A round camera window in a sheet-metal hood is held from inside by a clamp plate, and I need the pieces that set how far the plate goes down. Measured from the hood's inner face, the window's ring is 19.5 mm deep and 106 mm across, with the glass flush at its end. A sheet of EPDM, 2 mm thick, lies on ring and glass. It should be squeezed by a fifth, however hard the fitter pulls. Then comes the plate, 128 mm across. Four M4 studs stand on a circle of 58 mm radius, each tightened to about 2 kN. It's damp there. Four to a window, so 160 a year.

A tube on each stud, between hood and plate, turns the squeeze into a fixed length: 19.5 + 0.8 × 2 = 21.1 mm. The plate seats metal to metal, and tightening further changes nothing in the rubber.

The ring's edge lies 5 mm from the stud's centre, so an 8 mm outside diameter leaves 1 mm. The bore is 4.5 mm, loose on the M4 stud. That leaves 34 mm² of steel, and about 15 mm² at the ends, where the corners are broken; they see about 136 MPa at 2 kN. A plastic tube would creep under that and let the squeeze grow.

The tube is turned from stainless 303 bar, which cuts cleanly and needs no coating in the damp. The corners are broken by 0.5 mm.

The part in build123d (millimetres):

```python
"""Window spacer. The clamp seats on four of these, which set the gasket's squeeze."""

from build123d import *

EDGE = 0.5  # lead-in on every turned corner
CLEAR = {3: 3.4, 4: 4.5, 5: 5.5, 6: 6.6, 8: 9, 10: 11}  # clearance holes, ISO 273 medium
THIN = 1.52
THICK = 3.04
PLATE = 12.7
CHAIN_PLATE = 1.55
CHAIN_X = 43.5
START_POST_D = 10
START_SEAT = 16
START_POST_L = START_SEAT + CHAIN_PLATE
PLATE_OUT = 135
PLATE_IN = PLATE_OUT - PLATE
GUIDE_D = 26
GUIDE_L = 30
GUIDE_PIN = 10
HANGER_Z = -126
WHEEL_W = 28
WHEEL_D = 58
TYRE_W = 19
HUB_D = 54
SPIGOT_D = 28
SPROCKET_W = 7
SPROCKET_D = 78
SPROCKET_X = CHAIN_X - SPROCKET_W / 2
HUB_SPIGOT = 11
MODULE = 2
GEAR_TEETH = 40
PINION_TEETH = 20
GEAR_X = 100
GEAR_W = 16
GEAR_D = MODULE * (GEAR_TEETH + 2)
PINION_D = MODULE * (PINION_TEETH + 2)
PINION_L = 28
PINION_HUB = 30
SEAT = {"608": 21.94, "6002": 31.98, "6004": 41.98, "6805": 36.98}  # seats of the outer rings: N7 in metal, tighter in acetal
CIRCLIPS = {8: (7.6, 0.8, 0.9), 15: (14.3, 1, 1.1), 20: (19, 1.2, 1.3), 25: (23.9, 1.2, 1.3)}  # DIN 471: groove, thickness, groove width
BEARING_SUNK = 3
AXLE_SPIGOT = 16
CROSS_SHAFT = 20
SHAFT_SHOULDER = 84
SPACER_D = 26
SHAFT_BAR = 23.812  # stock bar
AXLE_THREAD, AXLE_THREAD_L, WHEEL_FLOAT = 12, 17, 0.3
HOUSING_BORE = 37
ROLLER_D = 32
ROLLER_W = 20
FORK_W = 34
PIN_D, PIN_HEAD = 8, 1.5
SWIVEL_H = 44
CLEVIS_D = 38
CLEVIS_TOP = SWIVEL_H + 42
DRIVE_SHAFT = 14
POT_D = 50
POT_BORE = 36
POT_L = 63
POT_ROOF = 5
POT_FLANGE = (66, 6)
POT_RING, POT_TOP_RING, POT_RING_SEAT = (37, 2), (22, 2), 1.55  # two O-rings, bore and cord, and the depth of their seats: squeezed 22%
HOOD_TOP = -132
TRAY_Z = -452
FLOOR_Z, ROOF_Z = TRAY_Z + THIN, HOOD_TOP - THIN
SLEEVE_L = 14
WINDOW_D = 100
WINDOW_L = 19.5
WINDOW_LIP = 3
GLASS_VIEW = 88
WINDOW_RING = 106
GLASS_D = 95
GLASS_T = 5
GASKET_FITTED = 1.6
PAN_MODULE = 1
PAN_TEETH = 60
PAN_PINION_TEETH = 20
PAN_FACE = 6
PAN_DROP = 23
PAN_FLANGE = (80, 6)
PAN_BODY = 50
PAN_GEAR_L = 24.5
SPINDLE_BORE = 10
SPINDLE_FLANGE = (46, 7.5)
SPINDLE_SHOULDER = (28, 1.5)
PAN_Z, PAN_TOP = TRAY_Z - PAN_DROP, FLOOR_Z + THICK + PAN_FLANGE[1]
YOKE_Z = PAN_Z - SPINDLE_FLANGE[1] - SPINDLE_SHOULDER[1]
WORM_SHAFT = 6
TILT_FLANGE = (30, 2.5)
TILT_SPIGOT = 12
TRUNNION_D = 12
TRUNNION_BORE = 8
TILT_NECK = (16, 4.9)


def groove(d):
    """The step of a DIN 471 circlip groove in a shaft of d."""
    return CIRCLIPS[d][0], CIRCLIPS[d][2]


def twin_seats(length):
    """The steps of a bore with a 6002 bearing in each end."""
    return [(SEAT["6002"], 12), (SPIGOT_D, length - 21), (SEAT["6002"], 9)]


WHEEL_STEPS = [(WHEEL_D, TYRE_W + 2), (HUB_D, WHEEL_W - TYRE_W - 2)]
TURNED = {
    "start post": ([(START_POST_D, START_POST_L)], [(CLEAR[4], START_POST_L)]),
    "axle": ([(15, 1.9 - WHEEL_FLOAT), groove(15), (15, 25 + WHEEL_FLOAT), (19.6, 63), (20, 13), (26, PLATE_IN - GEAR_X - GEAR_W), (AXLE_SPIGOT - 0.03, 12), (9.4, 3.15), (AXLE_THREAD, AXLE_THREAD_L)], []),
    "drive wheel": (WHEEL_STEPS, [(SEAT["6002"], 12), (SPIGOT_D, 16)]),
    "idle wheel": (WHEEL_STEPS, twin_seats(WHEEL_W)),
    "wheel gear": ([(SPIGOT_D - 0.04, HUB_SPIGOT), (HUB_D, GEAR_X - SPROCKET_X - SPROCKET_W), (GEAR_D, GEAR_W)], [(23, 32), (HOUSING_BORE, 36), (SEAT["6004"], 12)]),
    "sprocket": ([(SPROCKET_D, SPROCKET_W)], [(SPIGOT_D, SPROCKET_W)]),
    "cross gear": ([(GEAR_D, GEAR_W)], [(CROSS_SHAFT, GEAR_W)]),
    "pinion": ([(PINION_D, GEAR_W), (PINION_HUB, PINION_L - GEAR_W)], [(DRIVE_SHAFT, PINION_L)]),
    "cross shaft": ([(19.98, 1.7), groove(20), (19.98, 19), (20, 13), (SHAFT_BAR, 2 * SHAFT_SHOULDER), (20, 13), (19.98, 19), groove(20), (19.98, 1.7)], []),
    "shaft spacer": ([(SPACER_D, GEAR_X - SHAFT_SHOULDER - 12)], [(20.2, GEAR_X - SHAFT_SHOULDER - 12)]),
    "guide roller": ([(GUIDE_D, GUIDE_L - 0.5)], [(GUIDE_PIN + 0.2, GUIDE_L - 0.5)]),
    "pressure roller": ([(ROLLER_D, ROLLER_W)], [(SEAT["608"], 7), (18, 6), (SEAT["608"], 7)]),
    "pin": ([(11, PIN_HEAD), (PIN_D - 0.04, FORK_W + 0.1), groove(PIN_D), (PIN_D - 0.04, 1.1)], []),
    "swivel housing": ([(70, 5), (42, SWIVEL_H - 5)], twin_seats(SWIVEL_H)),
    "clevis": ([(15, 1.4), groove(15), (15, SWIVEL_H - BEARING_SUNK), (20, 1), (CLEVIS_D, CLEVIS_TOP - SWIVEL_H - 1)], []),
    "terminal pot": ([POT_FLANGE, (POT_D, POT_L - POT_FLANGE[1])], [(POT_RING[0] + 2 * POT_RING[1], POT_RING_SEAT), (POT_BORE, POT_L - POT_ROOF - POT_RING_SEAT),
                                                                   (20.5, POT_ROOF - POT_RING_SEAT), (POT_TOP_RING[0] + 2 * POT_TOP_RING[1], POT_RING_SEAT)]),
    "hanger pad": ([(25, HANGER_Z - ROOF_Z)], [(CLEAR[10], HANGER_Z - ROOF_Z)]),
    "screw sleeve": ([(9, SLEEVE_L)], [(CLEAR[5], SLEEVE_L)]),
    "window ring": ([(WINDOW_D - 0.4, WINDOW_LIP), (WINDOW_RING, WINDOW_L)], [(GLASS_VIEW, WINDOW_LIP + WINDOW_L - GLASS_T), (GLASS_D + 0.4, GLASS_T)]),
    "window spacer": ([(8, WINDOW_L + GASKET_FITTED)], [(CLEAR[4], WINDOW_L + GASKET_FITTED)]),
    "pan housing": ([(PAN_BODY, FLOOR_Z + THICK - PAN_Z), PAN_FLANGE], [(SEAT["6805"], 7), (33, PAN_TOP - PAN_Z - 14), (SEAT["6805"], 7)]),
    "pan spindle": ([SPINDLE_FLANGE, SPINDLE_SHOULDER, (25, PAN_TOP - PAN_Z + PAN_GEAR_L), groove(25), (25, 2.2)], [(SPINDLE_BORE, PAN_TOP - YOKE_Z + PAN_GEAR_L + 3.5)]),
    "pan gear": ([(28.5, 2), (38, PAN_GEAR_L - PAN_FACE - 2), (PAN_MODULE * (PAN_TEETH + 2), PAN_FACE)], [(25.03, PAN_GEAR_L)]),
    "pan pinion": ([(PAN_MODULE * (PAN_PINION_TEETH + 2), PAN_FACE), (16, 6)], [(WORM_SHAFT, PAN_FACE + 6)]),
    "tilt hub": ([(TILT_SPIGOT - 0.1, 3), TILT_FLANGE, TILT_NECK], [(5, 3 + TILT_FLANGE[1] + TILT_NECK[1])]),
    "trunnion": ([(TILT_SPIGOT - 0.1, 3), TILT_FLANGE, (TILT_NECK[0], 4.1), (TRUNNION_D - 0.05, 6.5)], [(TRUNNION_BORE, 16.1)]),
}


def corners(steps, way, edge=EDGE):
    """Corners (radius, z) of a run of steps, with its ends and proud corners broken; way is 1 outside and -1 in a bore. Grooves keep sharp edges."""
    points, z = [], 0
    for n, (d, length) in enumerate(steps):
        for end, m in ((0, n - 1), (1, n + 1)):
            outer = not 0 <= m < len(steps)
            drop = edge if outer else way * (d - steps[m][0]) / 2
            grooved = not outer and 0 < m < len(steps) - 1 and steps[m][1] < 3.5 and way * (steps[2 * m - n][0] - d) >= 0
            cut = 0 if grooved or drop < edge else edge
            spot = [(d / 2 - way * cut, z + end * length), (d / 2, z + (length - cut if end else cut))][:2 if cut else 1]
            points += spot[::-1] if end else spot
        z += length
    return points


def turned(name):
    """The half section of a turned piece, on the XZ plane."""
    outside, bore = TURNED[name]
    inside = corners(bore, -1) if bore else [(0, 0), (0, length_of(name))]
    with BuildSketch(Plane.XZ) as section:
        Polygon(*corners(outside, 1), *inside[::-1], align=None)
    return section.sketch


def length_of(name):
    return sum(length for _, length in TURNED[name][0])


with BuildPart() as spacer:
    revolve(turned("window spacer"), Axis.Z)

result = spacer.part
```
